A small servo motor drives a robot's last reducer directly, shaft into input. This part joins motor, reducer and wrist head in line. Datum: the face on which the reducer's flange sits; distances run back from it.

- Reducer: body 62 across, reaching 3 back; flange 79; eight M4 screws on a 71 circle, first at 22.5°, which run on into the head.
- Head: front face at 10, bore 58, threads to match.
- Motor: face at 13, spigot 30 and 2.5 high, four M4 screws on 46, first at 45°, put in from the motor's side. It has its own shaft seal.
- Nothing may stand out past 84 across, or it meets the wrist.
- Reducer grease must reach neither motor nor head.
- Torque 33 N m peak; tilting load 22 N m.
- 300 a year.

Motor and reducer share one shaft line without a coupling, so their two seats must be concentric. Turning does that: the 62 and the 30 seat can be bored in one holding. The part is 6061-T6, light and easily threaded, then painted outside.

The disc is 80 across and 10 thick between head and reducer. A spigot of 58 reaches 3 into the head and brings the motor's face to 13.

Two O-rings keep the grease in, with thread lock on the motor's screws, whose threads open into the reducer's seat. Along the shaft, the motor's own seal stops it. The reducer's seat is 4.2 deep for a 3 mm body, which leaves 1.2 for a ring under it. A recess of the same 1.2 surrounds the motor's spigot.

Eight 4.5 holes let the reducer's screws pass into the head, so one set clamps all three pieces. The motor hangs on four M4 threads nearly 9 long, and is fitted before the plate goes into the head.

The part in build123d (millimetres):

```python
"""Motor plate of J6, the robot's last axis.

z = 0 is the head's front face, and z points to the reducer. The reducer's flange sits at z = 10, the brief's datum; the motor's face is at z = -3.
"""

import math
from collections import namedtuple
from build123d import *

PX = (1, 0, 0)
PY = (0, 1, 0)
PZ = (0, 0, 1)
NZ = (0, 0, -1)


def polar(radius, angle):
    return radius * math.cos(math.radians(angle)), radius * math.sin(math.radians(angle))


def spaced(count, first=0):
    return [first + k * 360 / count for k in range(count)]


def ring(centre, out, pcd, angles):
    """Points on a bolt circle in the face that looks along out. Angles count from y on x faces, and from x on the others."""
    u, v = (PY, PZ) if out[0] else (PX, PZ) if out[1] else (PX, PY)
    return [tuple(c + a * i + b * j for c, i, j in zip(centre, u, v)) for a, b in (polar(pcd / 2, angle) for angle in angles)]


def on(point, out, x=None):
    """The place of a piece that has its origin at point and its z along out."""
    return Plane(point, x_dir=x or (PY if out[0] else PX), z_dir=out).location


Holes = namedtuple("Holes", "kind d depth out at through pitch", defaults=[False, None])


def circle_of(kind, d, depth, out, centre, pcd, angles, through=False):
    return Holes(kind, d, depth, out, ring(centre, out, pcd, angles), through)


PITCH = {3: 0.5, 4: 0.7, 5: 0.8, 6: 1, 8: 1.25, 10: 1.5, 12: 1.75, 16: 2}
CLEAR = {3: 3.4, 4: 4.5, 5: 5.5, 6: 6.6, 8: 9, 10: 11, 12: 13.5, 16: 18}
FIT = 0.04
LEAD_IN = 0.5
EDGE_BREAK = 0.5  # chamfer at the mouth of a notch; this part has none
NOTCH_STOCK = 4
CORNERS = spaced(4, 45)
Motor = namedtuple("Motor", "frame pcd screw flange spigot spigot_h shaft shaft_l stack brake cap cap_d")
MOTOR_40 = Motor(40, 46, 4, 5, 30, 2.5, 8, 25, 44, 28, 20, 36)
Reducer = namedtuple("Reducer", "od flange pcd angles screw body depth top out_z out_d out_pcd out_angles out_screw dowel", defaults=[None])
RED6 = Reducer(79, 10, 71, spaced(8, 22.5), 4, 62, 3, 30, 34, 40, 22, spaced(6), 4)
HEAD_NOSE_R = 40
HEAD_BORE = 58
ADAPTER_T = 10


def lathe_section(points, plane=Plane.XZ):
    """Half the section of a round piece; a third number rounds that corner."""
    with BuildSketch() as section:
        Polygon(*[p[:2] for p in points], align=None)
        for p in points:
            if len(p) > 2:
                fillet(section.vertices().sort_by_distance((*p[:2], 0))[0], p[2])
    return plane * section.sketch


def slot_floor(row):
    start, end = (Vector(p) - Vector(row.out) * row.depth for p in row.at)
    with BuildSketch() as floor:
        SlotCenterToCenter((end - start).length, row.d)
    return Plane((start + end) / 2, x_dir=end - start, z_dir=row.out) * floor.sketch


def machine(*rows):
    """Cuts rows of holes into the part that is being built."""
    for row in rows:
        if row.kind in ("slot", "notch"):
            extrude(slot_floor(row), amount=row.depth, mode=Mode.SUBTRACT)
            if row.kind == "notch":
                loft([slot_floor(row._replace(d=row.d + 2 * (EDGE_BREAK + up), depth=NOTCH_STOCK - up)) for up in (-1, 2.5)], ruled=True, mode=Mode.SUBTRACT)
            continue
        r, mouth = row.d / 2, LEAD_IN * (row.kind == "seat")
        points = [(0, 0), (r + mouth, 0), *([(r, -mouth)] if mouth else []), (r, -row.depth)]
        if row.kind == "mouth":
            points = [(0, 2), (r + row.depth + 2, 2), (r - 1, -row.depth - 1)]
        if row.kind == "tap" and not row.through:  # the core hole runs on for three pitches
            pitch = row.pitch or PITCH[row.d]
            points += [(r - pitch / 2, -row.depth), (r - pitch / 2, -row.depth - 3 * pitch)]
        tip = 0.3 * row.d * (row.kind == "drill" and not row.through)
        tool = revolve(lathe_section([*points, (0, points[-1][1] - tip)]), Axis.Z, mode=Mode.PRIVATE)
        with Locations(*[on(p, row.out) for p in row.at]):
            add(tool, mode=Mode.SUBTRACT)


def spigot(d, root, tip):
    """The corners of a spigot that goes into a seat of diameter d, from its shoulder to its chamfered tip."""
    r = (d - FIT) / 2
    return [(r, root), (r, tip - math.copysign(LEAD_IN, tip - root)), (r - LEAD_IN, tip)]


def socket(d, mouth, floor):
    """The corners of a seat of diameter d, from its chamfered mouth to its floor."""
    return [(d / 2 + LEAD_IN, mouth), (d / 2, mouth + math.copysign(LEAD_IN, floor - mouth)), (d / 2, floor)]


def turned(section, *holes):
    with BuildPart() as piece:
        revolve(lathe_section(section), Axis.Z)
        machine(*holes)
    return piece.part


ADAPTER_SPIGOT, RING_ROOM = 3, 1.2  # O-rings of 1.5 lie under the reducer and round the motor's spigot
ADAPTER_FLOOR = ADAPTER_T - RED6.depth - RING_ROOM
ADAPTER_SECTION = [*spigot(HEAD_BORE, 0, -ADAPTER_SPIGOT)[::-1], (HEAD_NOSE_R, 0), (HEAD_NOSE_R, ADAPTER_T), *socket(RED6.body, ADAPTER_T, ADAPTER_FLOOR),
                   *socket(MOTOR_40.spigot, RING_ROOM - ADAPTER_SPIGOT, ADAPTER_FLOOR)[::-1], (MOTOR_40.spigot / 2 + 2, RING_ROOM - ADAPTER_SPIGOT), (MOTOR_40.spigot / 2 + 2, -ADAPTER_SPIGOT)]
ADAPTER_HOLES = [circle_of("drill", CLEAR[4], ADAPTER_T, NZ, (0, 0, 0), RED6.pcd, RED6.angles, True),
                 circle_of("tap", MOTOR_40.screw, ADAPTER_T - 1, NZ, (0, 0, -ADAPTER_SPIGOT), MOTOR_40.pcd, CORNERS, True)]

result = turned(ADAPTER_SECTION, *ADAPTER_HOLES)
```
